The base of an indoor tower, 250 mm tall, closes it below and carries it. Datum: the tower's axis and the table, z up, y to the rear; mm.

- Housing: lower edge at z = 13, outside 125 square, inside 121 square with corner radii of 18. The base centres in it.
- Frame: four feet, 6.4 across, end at z = 9 at (±19, ±40). Screws 2.9 x 9.5 enter them from below; heads 5.5 x 2.4, sunk.
- Circuit board: underside at z = 20.7; screws 2.2 x 6.5 at (-49, -30), (-30, -30), (-49, 10.5) and (-30, 31).
- Four rubber suction feet: shoulder at z = 3, neck 6 across through a 3.4 panel, head 8.6 across.
- A drain of 6 x 3.5 (x by y) ends at z = 16 above (0, -26); its dust must leave below.
- Load: 200 N down, shared by the frame's feet; 8 N pull at each rubber foot.
- 50,000 a year.

The base has to pass 50 N from each frame foot to a rubber foot and carry a board high above its floor. I mould it in ABS as an open tray, which gives posts, wells and drain in one piece.

The floor is 3.4 mm, as the rubber necks ask. The rubber feet stand at (±37, ±37), 18 mm from the frame's feet, so the floor bends between them. Three ribs each way, 2 mm thick and 5.1 mm high, stiffen it.

Each screw sits in a well with a 2 mm seat, its head above the underside. Four slim posts rise to the board.

The foot is 113 mm square, set back 6 mm from a housing 125 mm wide. Above it a lip rises 7 mm into the housing with 0.2 mm of play a side. The drain's shaft is 8.5 x 6 mm at the bottom and slightly narrower at the top, so dust meets no narrowing. It falls on the table under the base.

The model, in CadQuery:

```python
"""Plinth."""

import math
import cadquery as cq

DRAFT, LEAST_DRAFT = 1, 0.55
WALL = 2
BIG_HEAD = 5.5
BIG_CLEAR = 3.2
SMALL_PILOT = 1.65
SMALL_BOSS = 4.5
WIDTH = 125
CORNER = 20
HALF = WIDTH / 2
CUP_H = 3
SHELL_Z = 13
WAIST_Z, WAIST_WALL, CORE_DRAFT = 140, 3.1, 0.51  # the housing's wall: thickest at this height, where its two mould cores meet
INSIDE = HALF - WAIST_WALL
PLINTH_W, PLINTH_R = 113, 14
PLINTH_FLOOR, PLINTH_LIP_Z, PLINTH_PLAY = 3.4, 20, 0.2
PLINTH_RIBS, PLINTH_RIB_T, PLINTH_RIB_Z = (-30, 0, 30), 2, 11.5
CUP_AT = 37
CUP_NECK = 6
CUPS = [(sx * CUP_AT, sy * CUP_AT) for sx in (1, -1) for sy in (-1, 1)]
FOOT_X = 19
FOOT_Y = 40
FOOT_Z = 16
FOOT_SEAT_Z = 9
OUTFALL_W, OUTFALL_D, OUTFALL_TOP = 8.5, 6, FOOT_Z - 0.2  # the shaft that leads on from the drain above, out through the floor
FOOT_SCREWS = [(sx * FOOT_X, sy * FOOT_Y) for sx in (1, -1) for sy in (-1, 1)]
POWER_Z = 20.7
POWER_SCREWS = [(-49, -30), (-30, -30), (-49, 10.5), (-30, 31)]
DRAIN_Y = -26


def lean(height, draft=DRAFT):
    return abs(height) * math.tan(math.radians(draft))


def shell_inside(z):
    return INSIDE + lean(z - WAIST_Z, CORE_DRAFT)


def rounded(width, depth, radius, at=(0, 0)):
    sketch = cq.Sketch().push([at]).rect(width, depth).reset()
    return sketch.vertices().fillet(radius).reset() if radius else sketch


def square(half):
    """The tower's outline, drawn in to a half width."""
    return rounded(2 * half, 2 * half, CORNER - HALF + half)


def drafted(sketch, root, tip, draft=DRAFT):
    """Extrudes a sketch from its root to its tip, narrowing by the draft."""
    return cq.Workplane(origin=(0, 0, root)).placeSketch(sketch).extrude(tip - root, taper=draft)


def pegs(places, root, tip, d, draft=DRAFT):
    """Round bosses, or the holes of core pins, d across at their tip."""
    return (
        cq.Workplane(origin=(0, 0, root))
        .pushPoints(places)
        .circle(d / 2 + lean(tip - root, draft))
        .extrude(tip - root, taper=draft)
    )


def pilots(places, mouth, floor, d):
    """Holes for thread-forming screws, with a lead-in."""
    lead_in = pegs(places, mouth, mouth + math.copysign(0.5, floor - mouth), d, 40)
    return pegs(places, mouth, floor, d, LEAST_DRAFT).union(lead_in)


def edges_at(z, half):
    """Selects the level edges at a height, within a half width."""
    return cq.selectors.BoxSelector((-half, -half, z - 0.1), (half, half, z + 0.1), boundingbox=True)


rim, floor = shell_inside(SHELL_Z) - PLINTH_PLAY, CUP_H + PLINTH_FLOOR
inner = PLINTH_W - 2 * PLINTH_FLOOR
plinth = (
    drafted(rounded(PLINTH_W, PLINTH_W, PLINTH_R), SHELL_Z, CUP_H, 1.5)
    .faces("<Z").edges().fillet(1.5)
    .union(drafted(square(rim), SHELL_Z, PLINTH_LIP_Z, 2))
    .edges(edges_at(SHELL_Z, PLINTH_W / 2 + 0.5)).fillet(1)
    .cut(drafted(square(rim - WALL), PLINTH_LIP_Z, SHELL_Z + WALL))
    .cut(drafted(rounded(inner, inner, PLINTH_R - PLINTH_FLOOR), SHELL_Z + WALL, floor, 1.5))
    .edges(edges_at(floor, PLINTH_W / 2)).fillet(0.8)
)

# ribs, screw wells, posts of the power board and holes of the cups
for at in PLINTH_RIBS:
    plinth = plinth.union(drafted(rounded(PLINTH_RIB_T, inner + 1, 0, (at, 0)), floor, PLINTH_RIB_Z))
    plinth = plinth.union(drafted(rounded(inner + 1, PLINTH_RIB_T, 0, (0, at)), floor, PLINTH_RIB_Z))
plinth = (
    plinth
    .union(pegs(FOOT_SCREWS, floor, FOOT_SEAT_Z, BIG_HEAD + 1.2 + 2 * WALL))
    .cut(pegs(FOOT_SCREWS, CUP_H, FOOT_SEAT_Z - WALL, BIG_HEAD + 1.2))
    .cut(pegs(FOOT_SCREWS, CUP_H, FOOT_SEAT_Z, BIG_CLEAR, 0))
    .union(pegs(POWER_SCREWS, floor, POWER_Z, SMALL_BOSS, LEAST_DRAFT))
    .cut(pilots(POWER_SCREWS, POWER_Z, floor + 1, SMALL_PILOT))
    .cut(pegs(CUPS, CUP_H, floor, CUP_NECK, 0))
)

# dust and drool from the drain above leave the tower here
plinth = (
    plinth
    .union(drafted(rounded(OUTFALL_W + 2 * WALL, OUTFALL_D + 2 * WALL, WALL + 1, (0, DRAIN_Y)), floor, OUTFALL_TOP))
    .cut(drafted(rounded(OUTFALL_W, OUTFALL_D, 1, (0, DRAIN_Y)), CUP_H, FOOT_Z))
)

result = plinth
```
